A low bridge spans the conveyor of a palletizer lengthwise on each side, and this is the level top member of one side. At each end it runs into a member of matching section that slopes down at 40° from the horizontal, with the centrelines meeting 1,398 mm apart; a 6 mm web plate is welded along its inner flank. If the gripping head comes too low, a rubber pad 50 mm across lands on top, 110 mm from the middle, with about 2.5 kN. Indoors, painted, 400 a year.

I size the member as if the web weren't there. A central load of 2.5 kN on a 1,398 mm span bends it with 2.5 × 1.398 / 4 = 0.87 kN m. A 40 × 60 × 3 tube in S235, standing on edge, takes that at about 103 MPa, its rounded corners counted. With the web welded on, the real stress is lower.

Both ends are sawn at 20° from square, half of the 40° change in direction. The sloping members get the same cut, so the sections match all round and the corner closes with one plain weld. The top is the long side, about 1,420 mm.

A 4.5 mm hole in the underside, 80 mm from one end along the centreline, lets hot gas out while the closed frame is welded. Facing down, it doesn't collect water.

The model, in OpenSCAD:

```openscad
// Bridge top.

$fn = 96;

BRIDGE_TUBE = [40, 60, 3];
BRIDGE_HALF = 855;
BRIDGE_KNEE = 1445;
BRIDGE_Z = 1576;
BRIDGE_SLOPE = 40;
BRIDGE_RUN = (BRIDGE_Z - BRIDGE_KNEE) / tan(BRIDGE_SLOPE);

size = BRIDGE_TUBE;
length = 2 * (BRIDGE_HALF - BRIDGE_RUN);
start = -BRIDGE_SLOPE / 2;
end = BRIDGE_SLOPE / 2;
vent = true;

h = size[1];
eps = 0.01;

module rounded_rectangle(w, h, r) {
    offset(r = r) square([w - 2 * r, h - 2 * r], center = true);
}

module box_section(size) {
    w = size[0];
    h = size[1];
    wall = size[2];
    difference() {
        rounded_rectangle(w, h, 2 * wall);
        rounded_rectangle(w - 2 * wall, h - 2 * wall, wall);
    }
}

// Side view of the tube's length, with both mitred ends
module mitres() {
    rotate([90, 0, 0])
        linear_extrude(2 * size[0], center = true)
            polygon([
                [-h * tan(start), -h],
                [length - h * tan(end), -h],
                [length + h * tan(end), h],
                [h * tan(start), h]
            ]);
}

difference() {
    intersection() {
        translate([-h, 0, 0])
            rotate([90, 0, 90])
                linear_extrude(length + 2 * h) box_section(size);
        mitres();
    }
    if (vent)
        translate([80, 0, -h / 2 - eps])
            cylinder(d = 4.5, h = size[2] + 2 * eps);
}
```
